Needed: 1,200 pins a year for the hinges of a drone's arms and legs.

Measured from the middle of the hinge, along the pin's axis:
- The swinging part has two ears, from 7.5 to 11.35 mm on each side.
- The fixed part has two cheeks, from 11.5 to 15 mm on each side.
- All four bores are 5 mm, in aluminium, and greased.

The hinge swings up to 90°, by hand or by a small motor, and must run freely but without rattle. The worst load across the pin is 2,220 N, shared by the two sides. The pin must not wander out under vibration, and must come out for service with hand tools. Outdoor use, in dry weather.

Bending decides the material. Each side carries 1,110 N, and the middles of ear and cheek are 3.8 mm apart: 4.2 N m on a 5 mm pin is about 345 MPa. Soft stainless would be at its limit, so the pin is 420, turned, hardened to 48 HRC and then ground. The ground surface also runs well in aluminium.

It is ground to 4.96 mm, which gives 0.04 mm of play in the bores.

A groove near each end, 0.7 mm wide and 3.2 mm at its bottom, takes a standard E-clip just outside the cheek. With the same groove at both ends, the pin goes in either way round, and either clip can come off. It is 33.6 mm long, which leaves 1 mm beyond each groove, with small chamfers to lead it in.

The part in OpenSCAD (millimetres):

```openscad
// Pivot pin.

$fn = 96;

PIVOT_D = 5;
PLAY = 0.04;  // comes off each running pin
PIN_HALF = 16.8;
GROOVE_AT = 15.05;
GROOVE_W = 0.7;
GROOVE_D = 3.2;  // for DIN 6799 3.2
CHAMFER = 0.3;
eps = 0.01;

module pin_body() {
    r = (PIVOT_D - PLAY) / 2;
    rotate_extrude()
        polygon([
            [0, -PIN_HALF],
            [r - CHAMFER, -PIN_HALF],
            [r, -PIN_HALF + CHAMFER],
            [r, PIN_HALF - CHAMFER],
            [r - CHAMFER, PIN_HALF],
            [0, PIN_HALF]
        ]);
}

module groove() {
    difference() {
        cylinder(r = PIVOT_D, h = GROOVE_W, center = true);
        cylinder(d = GROOVE_D, h = GROOVE_W + 2 * eps, center = true);
    }
}

difference() {
    pin_body();
    for (side = [1, -1])
        translate([0, 0, side * (GROOVE_AT + GROOVE_W / 2)])
            groove();
}
```
